The servo needs a lid that closes its underside, protects the control board and takes heat from it. The outline is 40 x 20 mm with 1 mm corners, and the joint to the middle case lies 5.5 mm above the servo's bottom face.

From that case an oval spigot, radius 8.97 mm about two centres 20 mm apart, reaches 1 mm down into the lid with an O-ring round it. The board's underside is 4.5 mm up. A lead socket 3.5 mm high hangs from it at the output end, and a soft grommet, 9.1 x 3.5 mm, has to be squeezed in the end wall in front of it, centred 2.75 mm up. A thermal pad lies under the board's other end.

Four M2 screws on 35 x 15 mm clamp the whole case from below. Their heads, 3.8 mm across and 2 mm high, must not stand proud. Spray and grit; 3,000 a year.

The lead socket sets the depth: it hangs to 1.0 mm above the bottom face, so the floor is 0.8 mm thick and clears it by 0.2 mm.

The lid is milled from 6061-T6, which carries the pad's heat outward and takes an anodised finish. An oval bore of 9 mm radius receives the spigot and gives its O-ring a smooth wall; a 0.2 mm chamfer leads the ring in.

Lower down, the pocket passes round four corner bosses, which end 2.9 mm above the bottom face. Each has a 4 mm recess, 2.1 mm deep, that hides the screw head and leaves 0.8 mm of metal under it. The pocket's corners beside the bosses have 1.65 mm radii, so a 3 mm cutter can follow them.

The port is 9.0 x 3.4 mm, 0.05 mm a side smaller than the grommet, so it squeezes the rubber all round.

The model, in build123d:

```python
"""Bottom cover."""

from build123d import *

case_l, case_w, corner = 40, 20, 1
cover_h = 5.5
output_x = 10
edge_break = 0.15
lower_spigot_h = 1
chamber_r = 9
screw_l = 35
screw_w = 15
screw_hole = 2.2
head_room_d, head_room_depth, screw_boss_r, screw_boss_z, boss_fillet = 4, 2.1, 2.6, 2.9, 1.65
floor_t, cover_lead_in = 0.8, 0.2
socket_x = 16.6
socket_w = 9.1
socket_h = 3.5
grommet_r = 0.7
grommet_squeeze = 0.05
board_z = cover_h - lower_spigot_h
port_w, port_h, port_r = socket_w - 2 * grommet_squeeze, socket_h - 2 * grommet_squeeze, grommet_r - grommet_squeeze
port_z = board_z - socket_h / 2
screw_places = [(sx * screw_l / 2, sy * screw_w / 2) for sx, sy in ((1, 1), (-1, 1), (-1, -1), (1, -1))]
ON_FLOOR = (Align.CENTER, Align.CENTER, Align.MIN)


def level(z):
    return Plane.XY.offset(z)


def clipped(length, width, clip):
    """Corners of a rectangle whose corners are cut at 45 degrees, counter-clockwise."""
    x, y = length / 2, width / 2
    half = [(x, clip - y), (x, y - clip), (x - clip, y), (clip - x, y)]
    return half + [(-u, -v) for u, v in half]


def case_outline(z):
    with BuildSketch(level(z)) as outline:
        Polygon(*clipped(case_l, case_w, corner), align=None)
    return outline.sketch


def oval(r, z):
    """The oval of the bore that receives the middle case's spigot."""
    with BuildSketch(level(z)) as outline:
        SlotCenterToCenter(2 * output_x, 2 * r)
    return outline.sketch


def well_outline():
    """The bottom cover's deep pocket, which passes inside the four screw bosses."""
    with BuildSketch(level(floor_t)) as outline:
        SlotCenterToCenter(2 * output_x, 2 * chamber_r)
        with Locations(screw_places):
            Circle(screw_boss_r, mode=Mode.SUBTRACT)
        fillet([v for v in outline.vertices() if abs(v.X) > output_x + 1 and abs(v.Y) > 1], boss_fillet)
    return outline.sketch


with BuildPart() as part:
    extrude(case_outline(0), amount=cover_h)
    chamfer(part.edges().group_by(Axis.Z)[0], edge_break)
    # room for the board
    extrude(oval(chamber_r, screw_boss_z), amount=cover_h - screw_boss_z, mode=Mode.SUBTRACT)
    chamfer(part.faces().sort_by(Axis.Z)[-1].inner_wires()[0].edges(), cover_lead_in)
    extrude(well_outline(), amount=screw_boss_z - floor_t, mode=Mode.SUBTRACT)
    # sunk holes for the case screws
    with Locations(screw_places):
        Cylinder(screw_hole / 2, cover_h, align=ON_FLOOR, mode=Mode.SUBTRACT)
        Cylinder(head_room_d / 2, head_room_depth, align=ON_FLOOR, mode=Mode.SUBTRACT)
    # port for the lead's grommet
    with BuildSketch(Plane.YZ.offset(case_l / 2)), Locations((0, port_z)):
        RectangleRounded(port_w, port_h, port_r)
    extrude(amount=socket_x - case_l / 2, mode=Mode.SUBTRACT)

result = part.part
```
